Four identical joints in a locking linkage need a pin each, so 1,200 a year.

Every joint is a fork, 35 mm over its outsides, with a 17 mm slot and 15 mm reamed bores in both cheeks. In the slot lies a tongue with a dry composite bush, 15 mm long and 15.02 mm in the bore. The tongue swings on the pin through up to 155 degrees per stroke, with no grease. The hardest-worked joint carries 7.3 kN.

All positions count from the middle of the joint. Cam plates sweep past 22 mm to either side, so everything must stay inside that. The fitter pushes the pins in by hand on the bench and needs to get them out again for a new bush. There is weld dust about.

The bores set the diameter. I check that 15 mm is enough and then choose the surface and the ends.

In double shear, 7.3 kN gives 3650 / 177 = 21 MPa. Bending rules: with 9 mm cheeks, 1 mm gaps and the 15 mm bush, the moment is about 3.65 kN x 9.25 mm = 34 N m, or 102 MPa. Case-hardened 16MnCr5 carries that easily. Its ground, hard surface is also what a dry bush needs to last. The pin is turned, hardened and ground to 14.98 mm, which slides in by hand.

A head would need room and a different part at one end. Two circlips do the job in 1.1 mm grooves whose inner walls stand 35 mm apart, so the fork has hardly any end play. Beyond each groove 2.5 mm of pin is left to back the clip. The length comes to 42.2 mm, and each end stays 0.9 mm inside the cam plates. Small chamfers lead the pin through the bush.

The model, in build123d:

```python
"""Link pin."""

from build123d import *

LEAD = 0.5  # lead-in chamfer at both ends of the pin
SLIP = 0.02  # off a shaft that is pushed in by hand
EYE_W = 35
PIN_D = 15
CLIP_GROOVE_D = 14.3
CLIP_GROOVE_W = 1.1
CLIP_EDGE = 2.5


def half_section(points):
    """The half section of a round piece about Z, from (diameter, z) corners."""
    with BuildSketch(Plane.XZ) as section:
        Polygon(*[(d / 2, z) for d, z in points], align=None)
    return section.sketch


def ring_section(inner, outer, z0, z1, lead_in=0, lead_out=0):
    """A plain ring's half section, with its bore's and its outside's edges chamfered."""
    a, b = lead_in, lead_out
    corners = [(inner, z0 + a), (inner + 2 * a, z0), (outer - 2 * b, z0), (outer, z0 + b), (outer, z1 - b), (outer - 2 * b, z1), (inner + 2 * a, z1), (inner, z1 - a)]
    return half_section(list(dict.fromkeys(corners)))


grip = EYE_W

with BuildPart() as pin:
    Cylinder((PIN_D - SLIP) / 2, grip + 2 * (CLIP_GROOVE_W + CLIP_EDGE))
    chamfer(pin.edges().filter_by(GeomType.CIRCLE), LEAD)
    for z in (grip / 2, -grip / 2 - CLIP_GROOVE_W):
        revolve(ring_section(CLIP_GROOVE_D, 2 * PIN_D, z, z + CLIP_GROOVE_W), Axis.Z, mode=Mode.SUBTRACT)

result = pin.part
```
